Small spacer, tight corner. It sits on the motor shaft of a robot joint and passes the brake spring's clamping force, up to 400 N, from a bronze friction washer to the inner ring of a ball bearing.

z = 0 is the bearing's face. The shaft is 24.95 mm across. The bearing's inner ring is 28.8 mm outside; its standing parts begin at 28.9 and must not be touched. From z = 0 to 1.5 a fixed lip, 33.98 mm inside, surrounds the spacer. The washer is 42 mm across and turns with the shaft, and its underside must lie at z = 2.0, so that it clears the lip.

Everything on the shaft spins at up to 3,030 rpm. The washer should be backed as far out as the room allows. It runs dry and warm. We use 4,500 a year.

The two ends want different diameters: small at the bearing, large under the washer. So this is a stepped ring, turned from C45 bar.

For the first 0.6 mm it is 28.6 mm across, which keeps it on the bearing's inner ring and off the standing parts. Above that it widens to 33 mm. That backs the washer as far out as the lip allows, with 0.49 mm of air all round.

The height is 2.0 mm, so the washer runs 0.5 mm clear of the lip. The bore, 25.1 mm, slips over the shaft, and a 0.2 mm chamfer at the bearing end, which goes on first, leads it in.

The smaller end has about 148 mm² before its chamfer: 400 / 148 = 2.7 MPa. Steel keeps its height under that, so the spring's force stays as set.

The part in OpenSCAD (millimetres):

```openscad
// Arm brake collar.

$fn = 96;

shield_lip = 1.5;
star_above = 1.3;
brake_washer_t = 0.8;
journal = 25;

bore_d = journal + 0.1;
spigot_d = journal + 3.6;
collar_d = journal + 8;
spigot_h = 0.6;
chamfer = 0.2;
h = shield_lip + star_above - brake_washer_t;

module half_section() {
    polygon([
        [bore_d / 2, chamfer],
        [bore_d / 2 + chamfer, 0],
        [spigot_d / 2, 0],
        [spigot_d / 2, spigot_h],
        [collar_d / 2, spigot_h],
        [collar_d / 2, h],
        [bore_d / 2, h]
    ]);
}

rotate_extrude() half_section();
```
